- Closes a greased gear case, carries the inner bearing of two shafts, and holds a motor and a sensor board.
- Datum: main shaft axis on the joint face. The second shaft is 78.75 mm above it.
- Bearings, both starting at the joint face: 30x55x13 (main) and 25x37x7 (second, sliding fit, needs some end play).
- Case: outline is an 80 mm radius with a neck 76 mm wide up to 116 mm. Five M5 threads at radius 73.5, the first straight down. Two 6 mm dowels at the same radius, 18 degrees above horizontal.
- Motor, on the far side about the second shaft: 50 mm pilot 3 mm long, four M5 screws with a sealing patch, on a 70 mm circle.
- Sensor board, far side: three M3 screws at radius 36 about the main shaft, the first straight up.
- Tooth force between the shafts: 2,200 N.
- 2,000 a year.

The gears need their centres held, so both seats are bored in one clamping, together with the dowel holes. That calls for milling from solid 6061-T6; at this volume a casting would still need its seats, faces and holes cut.

Thickness follows from the main bearing: 13 mm of seat plus a 3 mm lip behind it makes 16. The lip's 42 mm opening leaves the inner ring free.

On the second axis the same 16 mm divides into a 7.5 mm seat, a 5 mm web and a 3.5 mm recess for the motor's pilot. The seat is 0.5 mm deeper than its bearing, which gives the end play. The seat is bored to 37.01 mm, so the ring slides in at assembly; the main seat is 54.98 mm, a press fit.

Motor holes are tapped through. The lower two open into the grease, and the sealing patch on their screws closes them. The sensor's holes stop 11 mm deep, so they do not open into the grease. The outline copies the case.

The part in FreeCAD (millimetres):

```python
"""Case lid. The origin is on the main shaft's axis, 50 mm from the joint face on the case's side: the joint face is at z = -50, the far side at z = -66, and +Y is up."""

import math

import FreeCAD as App
import Part
from FreeCAD import Vector

MODULE = 1.5
TEETH = 84
PINION_TEETH = 21
CENTRES = MODULE * (TEETH + PINION_TEETH) / 2
CASE_R = 80
CASE_NECK = 76
CASE_TOP = 116
CASE_DEPTH = 50
WEB_D = 42
RELIEF_D = 33
MAIN_BEARING = (30, 38.2, 55, 13)
PINION_BEARING = (25, 28.8, 37, 7)
SEAT_FIT = {MAIN_BEARING: -0.02, PINION_BEARING: 0.01}  # N7 and H7; both shafts k5
PINION_END_PLAY = 0.5  # the lid's seat is so much deeper than its bearing
MOTOR_CIRCLE = 35
MOTOR_PILOT = 50
MOTOR_RECESS = 3.5
LID_T = 16
LID_CIRCLE = 73.5
ENCODER_CIRCLE = 36
LID_Z = -CASE_DEPTH - LID_T
DOWEL_FREE = 6.03
UP = Vector(0, 0, 1)
DOWN = Vector(0, 0, -1)


def polar(radius, count, start=0):
    return [(radius * math.cos(math.radians(start + 360 * k / count)), radius * math.sin(math.radians(start + 360 * k / count))) for k in range(count)]


def holes(shape, points, z, d, depth=12, over=0.5, into=DOWN):
    for x, y in points:
        shape = shape.cut(Part.makeCylinder(d / 2, depth + over, Vector(x, y, z) - into * over, into))
    return shape


def lead_in(shape, points, z, d, size=0.4, into=DOWN):
    for x, y in points:
        shape = shape.cut(Part.makeCone(d / 2 + size, d / 2 - size, 2 * size, Vector(x, y, z), into))
    return shape


def drilled(shape, points, z, tap, pitch, thread, depth, into=DOWN):
    """Blind tapped holes: the thread, and the core hole that runs on below it."""
    shape = holes(shape, points, z, tap, thread, into=into)
    return holes(shape, points, z, round(tap - pitch, 1), depth, into=into)


LID_HOLES, LID_DOWELS = polar(LID_CIRCLE, 5, -90), polar(LID_CIRCLE, 5, 90)[1::3]
MOTOR_HOLES = [(x, CENTRES + y) for x, y in polar(MOTOR_CIRCLE, 4, 45)]
CLEARANCE = {3: 3.4, 4: 4.5, 5: 5.5, 6: 6.6, 8: 9}


def case_outline(z):
    r = 12
    half = CASE_NECK / 2
    # centre of the fillet between the neck and the round case
    fx = half + r
    fy = math.sqrt((CASE_R + r) ** 2 - fx ** 2)
    jx, jy = fx * CASE_R / (CASE_R + r), fy * CASE_R / (CASE_R + r)
    middle = math.pi + math.atan2(fy, fx) / 2
    mx, my = fx + r * math.cos(middle), fy + r * math.sin(middle)
    bend = r * math.sqrt(0.5)
    cx, cy = half - r, CASE_TOP - r

    curves = [
        Part.Arc(Vector(jx, jy, z), Vector(mx, my, z), Vector(half, fy, z)),
        Part.LineSegment(Vector(half, fy, z), Vector(half, cy, z)),
        Part.Arc(Vector(half, cy, z), Vector(cx + bend, cy + bend, z), Vector(cx, CASE_TOP, z)),
        Part.LineSegment(Vector(cx, CASE_TOP, z), Vector(-cx, CASE_TOP, z)),
        Part.Arc(Vector(-cx, CASE_TOP, z), Vector(-cx - bend, cy + bend, z), Vector(-half, cy, z)),
        Part.LineSegment(Vector(-half, cy, z), Vector(-half, fy, z)),
        Part.Arc(Vector(-half, fy, z), Vector(-mx, my, z), Vector(-jx, jy, z)),
        Part.Arc(Vector(-jx, jy, z), Vector(0, -CASE_R, z), Vector(jx, jy, z)),
    ]
    return Part.Face(Part.Wire([curve.toShape() for curve in curves]))


def seat(shape, point, bearing, depth):
    shape = holes(shape, [point], -CASE_DEPTH, bearing[2] + SEAT_FIT[bearing], depth, 0)
    return lead_in(shape, [point], -CASE_DEPTH, bearing[2])


main, small = (0, 0), (0, CENTRES)
lid = case_outline(LID_Z).extrude(Vector(0, 0, LID_T))
lid = seat(lid, main, MAIN_BEARING, MAIN_BEARING[3])
lid = seat(lid, small, PINION_BEARING, PINION_BEARING[3] + PINION_END_PLAY)
lid = holes(lid, [main], -CASE_DEPTH, WEB_D, LID_T)
lid = holes(lid, [small], -CASE_DEPTH, RELIEF_D, LID_T)
lid = holes(lid, [small], LID_Z, MOTOR_PILOT, MOTOR_RECESS, into=UP)
lid = lead_in(lid, [small], LID_Z, MOTOR_PILOT, into=UP)
for points, d in ((LID_HOLES, CLEARANCE[5]), (LID_DOWELS, DOWEL_FREE), (MOTOR_HOLES, 5)):
    lid = holes(lid, points, -CASE_DEPTH, d, LID_T)
lid = drilled(lid, polar(ENCODER_CIRCLE, 3, 90), LID_Z, 3, 0.5, 8.5, 11, into=UP)

result = lid
Part.show(result)
```
